Beside each lifting hood stands a sheet-metal pillar, and several things screw to its 2 mm inner wall, which is too thin for their threads. Give them something to hold in, hidden behind the wall. Positions are (mm forward of the hood's hinge line, mm above the floor).

- Gas spring pivot, M6, at (304, 1085): up to 143 N, with the hood shut, acting 20 mm off the wall's face
- Rubber stop, M5, at (305, 1045)
- Guard switch, M4, at (297, 1210) and (297, 1250)
- Light beam, M4, at (262, 900) and (262, 928)

The M4 screws reach only 4 mm past the wall. The wall runs from 232 to 342 forward, with a bend at 342, and is clear from 850 to 1400 high. Left and right pillars need it, four to a machine, 1,200 a year. Once the machine is closed, nobody can reach behind the wall.

Since nobody can hold a nut behind the wall, all six threads go into one steel plate, welded to the wall before painting. S235 welds well to sheet.

The plate is 6 mm thick. The gas spring bends its pivot with up to 143 N × 22 mm = 3.1 N m, and M6 gets six full turns here where the bare wall would give two. The M4 screws use the 4 mm that they reach, nearly six turns.

It is 72 wide and 375 high, just enough to take in every hole, and stays 20 mm from the bend and 18 from the wall's free edge. Its length also spreads the spring's push over the thin wall.

All holes go right through a flat plate, so one part serves left and right pillars; a hole that a pillar does not use stays empty. It is laser-cut, and tapped in a jig.

CAD program (OpenSCAD, mm):

```openscad
// Wall plate. y = 0 is the hood's hinge line, and forward is -y; z is the height above the floor, and x = 0 the middle of the hood.

$fn = 96;

function row(count, pitch, middle = 0) = [for (k = [0 : count - 1]) middle + (k - (count - 1) / 2) * pitch];

SHEET = 2;
MOUTH_LEFT = -465;  // opening for the hoods and feeders
MOUTH_RIGHT = 325;
MOUTH_HALF = (MOUTH_RIGHT - MOUTH_LEFT) / 2;
STRUT_FOOT = [-304, 1085];
WALL_PLATE = [-322, -250, 890, 1265];  // tapped plate behind a pillar's inner wall
WALL_PLATE_T = 6;
GUARD_Z = 1230;  // the guard switches
CORNER_R = 4;

// (y, z) positions
HOOD_BUFFER = [-305, 1045];
HOOD_SWITCH = [-297, GUARD_Z];
BEAM_SENSOR = [-262, 914];  // watches the gap over the feeders

HOOD_SWITCH_SPAN = 40;
BEAM_SENSOR_SPAN = 28;


module oblong(u0, u1, v0, v1, radius) {
    offset(r = radius) offset(delta = -radius)
        translate([u0, v0]) square([u1 - u0, v1 - v0]);
}

module bore(d, at) {
    translate(at) circle(d = d);
}

// A pair of tapped holes, one above the other
module tapped(m, span, at) {
    for (z = row(2, span, at[1])) bore(m, [at[0], z]);
}

module wall_plate() {
    back = MOUTH_HALF + SHEET;
    translate([back, 0, 0]) rotate([90, 0, 90])
        linear_extrude(height = WALL_PLATE_T)
            difference() {
                oblong(WALL_PLATE[0], WALL_PLATE[1], WALL_PLATE[2], WALL_PLATE[3], CORNER_R);
                bore(6, STRUT_FOOT);
                bore(5, HOOD_BUFFER);
                tapped(4, HOOD_SWITCH_SPAN, HOOD_SWITCH);
                tapped(4, BEAM_SENSOR_SPAN, BEAM_SENSOR);
            }
}

wall_plate();
```
